- Drives a barrier arm's shaft through a dry friction clutch, and lets the shaft slip when a car pushes the arm.
- It sits loose on a steel hub 28 mm in diameter, which has two flats 26 mm apart.
- Two phenolic washers, 42 mm outside and 28.4 mm inside, squeeze it from both sides with 840 N. They must stay free of oil.
- Datum: the face of the washer next to the hub's flange. The stack has room for a wheel up to 10.5 mm thick.
- Pinion: 18 teeth, module 1.5, 20 degrees, on a parallel axis 40.5 mm away. Its teeth run from 1 mm behind the datum to 11 mm in front.
- Torque: slip at 8 N m, breakaway up to 13.3 N m, both ways.
- Room round it: 60 mm in diameter.
- In a sealed box, -25 to 50 °C. 20,000 a year.

The centre distance sets the teeth: 2 x 40.5 / 1.5 - 18 = 36, a 2:1 reduction. Each tooth is thinned by 0.075 mm, half of the 0.15 mm backlash.

At breakaway the teeth carry 13,300 / 27 = 493 N. Over 10 mm of width that is about 90 MPa at the root, modest for sintered steel. So a plain disc 10 mm thick is enough, and the pinion overlaps it by 1 mm on each side.

Pressing and sintering makes teeth, bore and both friction faces in one stroke, with a single level and nothing to machine. The wheel is hardened to 45 HRC and quenched in air, because oil held in the pores would later reach the washers and upset the slip torque.

The 28.14 mm bore runs on the hub's round parts with 0.07 mm all round.

The model, in CadQuery:

```python
"""Gear wheel."""

import math
import cadquery as cq


def sin(angle):
    return math.sin(math.radians(angle))


def cos(angle):
    return math.cos(math.radians(angle))


MODULE = 1.5
WHEEL_TEETH = 36
BACKLASH = 0.15
WHEEL_W = 10
HUB_D = 28


def gear_face(teeth):
    """Involute teeth of 20 degrees, one of them on +X."""
    pitch = MODULE * teeth / 2
    base, root, tip = pitch * sin(70), pitch - 1.25 * MODULE, pitch + MODULE
    roll = lambda r: math.tan(math.acos(base / r)) - math.acos(base / r)
    half = lambda r: math.degrees((math.pi * MODULE / 2 - BACKLASH / 2) / (2 * pitch) + roll(pitch) - roll(max(r, base)))
    at = lambda r, angle: (r * cos(angle), r * sin(angle))
    foot, step = pitch - MODULE, 360 / teeth
    radii = [foot + (tip - foot) * k / 4 for k in range(5)]
    face = cq.Workplane("XY").moveTo(*at(foot, -half(foot)))
    for mid in (k * step for k in range(teeth)):
        face = (
            face.spline([at(r, mid - half(r)) for r in radii[1:]], includeCurrent=True)
            .threePointArc(at(tip, mid), at(tip, mid + half(tip)))
            .spline([at(r, mid + half(r)) for r in radii[-2::-1]], includeCurrent=True)
            .threePointArc(at(root, mid + step / 2), at(foot, mid + step - half(foot)))
        )
    return face.close()


wheel = (
    gear_face(WHEEL_TEETH)
    .moveTo(0, 0)
    .circle(HUB_D / 2 + 0.07)
    .extrude(WHEEL_W)
)

result = wheel
```
